The leakage sensor of a ground-fault breaker is a stack of ring coils and shields that must be held on a circuit board, with the mains conductors passing through its middle and insulated from the windings. The stack is 10.9 mm deep and 18.4 mm in outer diameter, its tightest bore is 11.3 mm, and it sits in front of a board 1.6 mm thick with an 11.3 mm hole, in a bay 18.7 mm across that reaches 12.2 mm forward of the board. Relative to the common axis, two insulated 10 AWG wires run 2.2 mm to either side and 1.6 mm below, and a bare 3 mm neutral conductor runs 2.1 mm above; one sensor goes into each of 300,000 breakers a year.

Everything here competes for radius: coils outside, three conductors inside, and insulation between. The holder is a thin sleeve with a flange, injection-moulded in glass-filled PBT, which also separates the bare neutral from the windings.

The sleeve starts at 11.25 mm, to centre coils with an 11.3 mm bore, and ends level with the front of the stack. Its wall is about 0.8 mm. The bore has half a degree of draft over 13.3 mm, so it narrows from 9.6 mm at the board to 9.4 mm at the front. With the wires where they run, the narrow end still takes load wires up to 3.9 mm over their insulation.

The flange is 18.4 mm across, as wide as the stack, and backs it fully. It is only 0.8 mm thick, since it adds to the sensor's depth. Behind it an 11.2 mm spigot fills the board's hole and ends flush with the far side, which centres the sensor on the board.

The part in OpenSCAD (millimetres):

```openscad
// Toroid holder.

$fn = 96;

DRAFT = 0.5;
SHIELD_T = 0.38;
FLANGE_T = 0.8;
BOARD_Y = 30.15;
BOARD_T = 1.6;
RING_BORE = 9.6;
RING_TUBE = 11.2;
CORE_OD = 17.2;
CORE_H = 3.2;
BUILD = 0.6;
CUP_T = 0.6;
CUP_H = CORE_H / 2 + 0.05 + CUP_T;
SENSE_Y = BOARD_Y - FLANGE_T - SHIELD_T - 2 * (CUP_H + BUILD);
NEUTRAL_Y = SENSE_Y - SHIELD_T - CORE_H - 2 * BUILD;
eps = 0.01;

// A moulded round feature, which narrows by the draft from start down to end.
module drafted(d, start, end) {
    h = start - end;
    translate([0, 0, start])
        mirror([0, 0, 1])
            cylinder(h = h, r1 = d / 2, r2 = d / 2 - h * tan(DRAFT));
}

module straight(d, start, end) {
    translate([0, 0, start])
        cylinder(h = end - start, d = d);
}

difference() {
    union() {
        straight(CORE_OD + 2 * BUILD, -FLANGE_T, 0);
        drafted(RING_TUBE + 0.05, -FLANGE_T, NEUTRAL_Y - BOARD_Y);
        straight(RING_TUBE, 0, BOARD_T);
    }
    // The bore keeps its taper where it runs past both ends.
    drafted(RING_BORE + 2 * eps * tan(DRAFT), BOARD_T + eps, NEUTRAL_Y - BOARD_Y - eps);
}
```
